A cast aluminium oven hood would lose heat and grow too hot without something between it and the heating ring. This part does that job.

Depths are from the underside of the hood's crown.

- The hood's inner radius is 54 mm at 0 depth, 96 mm at 14.6, 127 mm at 40 and 139 mm at 57 mm.
- An M5 screw on the axis holds the part between washers 25 mm across; the upper one is 1 mm thick.
- The ring is a 6.5 mm tube at 640 °C, on a centre line of 85 mm radius, 73.6 mm deep. Two legs at the back stand at 110.6 mm radius and bend into it with an 11 mm radius.
- Keep at least 20 mm from the tube, and leave air next to the hood.
- Steam and fat reach it. It must not sag or flake over food.
- Quantity: 50,000 a year.

Radiant heat is best turned back by a bright surface, and a coating could flake onto food. I use bare, bright-annealed stainless 304, 0.5 mm thick. It is blanked, drawn and pierced.

The shape is a shallow dish, 266 mm across, that follows the hood at a distance. Air behind it is about 5 mm deep at the shoulder of the skirt and up to about 18 mm nearer the middle, so the only solid contact is at the screw. There a raised flat, a little over 30 mm across, takes the 25 mm washers. A 5.5 mm hole clears the screw.

Thin sheet held only at its centre would flutter, so the edge turns down into a short upright skirt. That ends 61 mm deep. The nearest hot tube is the bend of the rear legs, 26 mm away. Large radii, up to 70 mm, keep the draw easy.

CAD program (CadQuery, mm):

```python
"""Dome liner, the right way up. Z = 0 is the top of its flat, 1 mm below the underside of the hood's crown."""

import math

import cadquery as cq

m5_clear = 5.5
liner_t, liner_line = 0.5, [(0, 0), (17, 0, 4), (38, -14, 20), (96, -26, 70), (133, -55, 4), (133, -60)]


def pressed(line, thickness):
    """A round pressing of even thickness under the given upper face."""
    points = [cq.Vector(c[0], c[1]) for c in line]
    radii = [c[2] for c in line[1:-1]]

    # start, middle and end of each bend, on the upper and the lower face
    upper, lower = [], []
    for before, corner, after, r in zip(points, points[1:], points[2:], radii):
        u = (corner - before).normalized()
        v = (after - corner).normalized()
        half = u.getAngle(v) / 2
        bend = [
            (corner - u * (r * math.tan(half)), u),
            (corner + (v - u).normalized() * (r / math.cos(half) - r), (u + v).normalized()),
            (corner + v * (r * math.tan(half)), v),
        ]
        upper.append([p for p, d in bend])
        lower.append([p + cq.Vector(d.y, -d.x) * thickness for p, d in bend])

    # the line starts level at the axis and ends upright at the rim
    first, last = points[0], points[-1]
    profile = cq.Workplane("XZ").moveTo(first.x, first.y)
    for start, middle, end in upper:
        profile = profile.lineTo(start.x, start.y).threePointArc(middle, end)
    profile = profile.lineTo(last.x, last.y).lineTo(last.x - thickness, last.y)
    for start, middle, end in reversed(lower):
        profile = profile.lineTo(end.x, end.y).threePointArc(middle, start)
    profile = profile.lineTo(first.x, first.y - thickness).close()
    return profile.revolve(360, (0, 0), (0, 1))


liner = (
    pressed(liner_line, liner_t)
    .faces(">Z")
    .workplane(origin=(0, 0, 0))
    .hole(m5_clear)
)

result = liner
```
